A removable strip closes the lower front of an instrument frame and must come off without disturbing its welded parts. X runs from the left wall's outer face, Y rearward from the front, Z from the base. On the left it is held by 3 mm rivets at Y 8, Z 41 on the wall's outer face, and at X 9, Y 11 under a ledge at Z 22.5. On the right stands a flange from X 302, between Y 1.5 and 3. Below is a strip with its rear face at Y 1.5 and openings 10 mm wide at X 80, 150.5, 177.5, 245.5 and 278.5, Z 18.2 to 22. Sensor blocks reach up to Z 30, from 21 mm left to 14 mm right of X 39, 120.5 and 208.5. A slide passes behind at Y 6, and its coil needs an opening at X 172.5, Z 47.5. We need 1,500 a year.

Only the left end offers rivet holes, so the other edges have to hook. The rail is 1 mm stainless, laser-cut and bent, thin enough for its tabs to spring.

- Five tabs, 9 mm wide and 9 long, lean back 12 degrees. They drop through the openings and wedge behind the lower strip.
- At the right a tongue leans back 15 degrees and reaches about 3 mm behind the flange, while the rail itself lies in front of it.
- Two small flanges at the left take the rivets.
- The top edge folds back to Y 5. That stiffens the long strip and leaves 1 mm to the slide.
- Cut-outs up to Z 32 clear the sensor blocks by 1.5 mm or more.
- The coil's window is 23 mm wide, and 26 at its lower edge. Four slots of 24 x 7.5 mm lie at the same height.

The part in build123d (millimetres):

```python
"""Front rail."""

import math
from build123d import *

SUB = Mode.SUBTRACT
T, RAIL_T = 1.5, 1
BEND = 2 * T  # from an outside face to where its bend starts
FLOOR = 22  # top of the floor
STEP_X = 17
POST_X = 302  # inner edge of the right wall's front flange
RAIL_FRONT, RAIL_Z, RAIL_LIP = 0.5, (23.5, 59), 2.5  # the top edge is folded back
RAIL_SLOTS, RAIL_SLOT, RAIL_SLOT_Z = (45, 86, 127.5, 216), (24, 7.5), 47.5
RAIL_TABS, RAIL_TAB_W, RAIL_TAB_L, RAIL_TAB_ANGLE = (80, 150.5, 177.5, 245.5, 278.5), 9, 9, 12  # they wedge behind the guard strip
FORK_X, FORK_Z, FORK_L, FORK_ANGLE = 292, (47, 52), 13, 15  # the rail's tongue behind the right wall's flange
TAG_WINDOW_X = 172.5
RIVET_D, RAIL_RIVET, RAIL_SIDE_RIVET = 3, (9, 11), (8, 41)
SENSOR_X = (39, 120.5, 208.5)
X, Y, Z = Vector(1, 0, 0), Vector(0, 1, 0), Vector(0, 0, 1)


def level(z):
    """Sketch plane (X, Y) at that height."""
    return Plane.XY.offset(z)


def front(y):
    """Sketch plane (X, Z); a negative extrusion goes rearward."""
    return Plane.XZ.offset(-y)


def side(x):
    """Sketch plane (Y, Z); an extrusion goes to the right."""
    return Plane.YZ.offset(x)


def outline(*points):
    """A face through corners (u, v) or (u, v, corner radius)."""
    spots, corners = [Vector(*p[:2]) for p in points], []
    for i, p in enumerate(spots):
        if len(points[i]) == 2:
            corners.append([p])
            continue
        a, b, r = (spots[i - 1] - p).normalized(), (spots[(i + 1) % len(spots)] - p).normalized(), points[i][2]
        half = math.radians(a.get_angle(b)) / 2
        corners.append([p + a * (r / math.tan(half)), p + (a + b).normalized() * (r / math.sin(half) - r), p + b * (r / math.tan(half))])
    edges = []
    for corner, following in zip(corners, corners[1:] + corners[:1]):
        if len(corner) == 3:
            edges.append(Edge.make_three_point_arc(*corner))
        if (corner[-1] - following[0]).length > 1e-6:
            edges.append(Edge.make_line(corner[-1], following[0]))
    face = Face(Wire(edges))
    return face if face.normal_at().Z > 0 else -face


def span(u0, u1, v0, v1, r=0):
    """A rectangle by its edges."""
    return outline(*[(u, v, r) if r else (u, v) for u, v in ((u0, v0), (u1, v0), (u1, v1), (u0, v1))])


def punch(spots, d):
    """Round holes in the open sketch."""
    with Locations(*spots):
        Circle(d / 2, mode=SUB)


def bend(start, end, first, second, t=T):
    """A sheet's bend about the line start-end, from the direction first round to second."""
    start, end = Vector(start), Vector(end)
    section = Face(Wire.make_polygon([start + first * t, end + first * t, end + first * 2 * t, start + first * 2 * t]))
    revolve(section, Axis(start, first.cross(second)), first.get_angle(second))


def tongue(start, end, first, second, length, t):
    """That bend, and a flat of this length beyond it."""
    bend(start, end, first, second, t)
    section = Face(Wire.make_polygon([Vector(at) + second * k * t for at, k in ((start, 1), (end, 1), (end, 2), (start, 2))]))
    extrude(section, length, dir=first.cross(second).cross(second).normalized())


(low, high), fold, end, tag = RAIL_Z, RAIL_FRONT + 2 * RAIL_T, POST_X - 3, TAG_WINDOW_X
knee = high - 2 * RAIL_T
with BuildPart() as rail:
    with BuildSketch(front(RAIL_FRONT)):
        add(outline((RAIL_T, low + 2), (BEND, low + 2), (BEND, low), (end, low), (end, 45.5), (FORK_X, 45.5), (FORK_X, 53.5), (POST_X + 6, 53.5, 1.5),
                    (POST_X + 6, high, 1.5), (end + 1.5, high), (end + 1.5, knee - 1), (end, knee - 1), (end, knee), (RAIL_T, knee)))
        add([span(x - 23, x + 15.5, FLOOR, 32, 1) for x in SENSOR_X], mode=SUB)
        with Locations(*[(x, RAIL_SLOT_Z) for x in RAIL_SLOTS]):
            RectangleRounded(*RAIL_SLOT, 1.5, mode=SUB)
        add([span(tag - 11.5, tag + 11.5, 43, 52.5, 1.5), span(tag - 13, tag + 13, 42, 45), span(tag - 2, tag + 2, 40.5, 43)], mode=SUB)
    extrude(amount=-RAIL_T)
    tongue((2 * BEND, fold, knee), (end, fold, knee), -Y, Z, RAIL_LIP, RAIL_T)
    for x in RAIL_TABS:
        tongue((x - RAIL_TAB_W / 2, fold, low), (x + RAIL_TAB_W / 2, fold, low), -Y, -Y.rotate(Axis.X, RAIL_TAB_ANGLE), RAIL_TAB_L, RAIL_T)
    tongue((FORK_X, fold, FORK_Z[0]), (FORK_X, fold, FORK_Z[1]), -Y, -Y.rotate(Axis.Z, FORK_ANGLE), FORK_L, RAIL_T)
    bend((RAIL_T, fold, 29), (RAIL_T, fold, 55), -Y, -X, RAIL_T)
    with BuildSketch(side(-RAIL_T)):
        add(outline((fold, 29), (13, 29, 1), (13, 55, 1), (fold, 55)))
        punch([RAIL_SIDE_RIVET], RIVET_D)
    extrude(amount=RAIL_T)
    bend((BEND, fold, low), (STEP_X - 2.5, fold, low), -Y, -Z, RAIL_T)
    with BuildSketch(level(low - 2 * RAIL_T)):
        add(outline((BEND, fold), (STEP_X - 2.5, fold), (STEP_X - 2.5, 17, 1), (BEND, 17, 1)))
        punch([RAIL_RIVET], RIVET_D)
    extrude(amount=RAIL_T)

result = rail.part
```
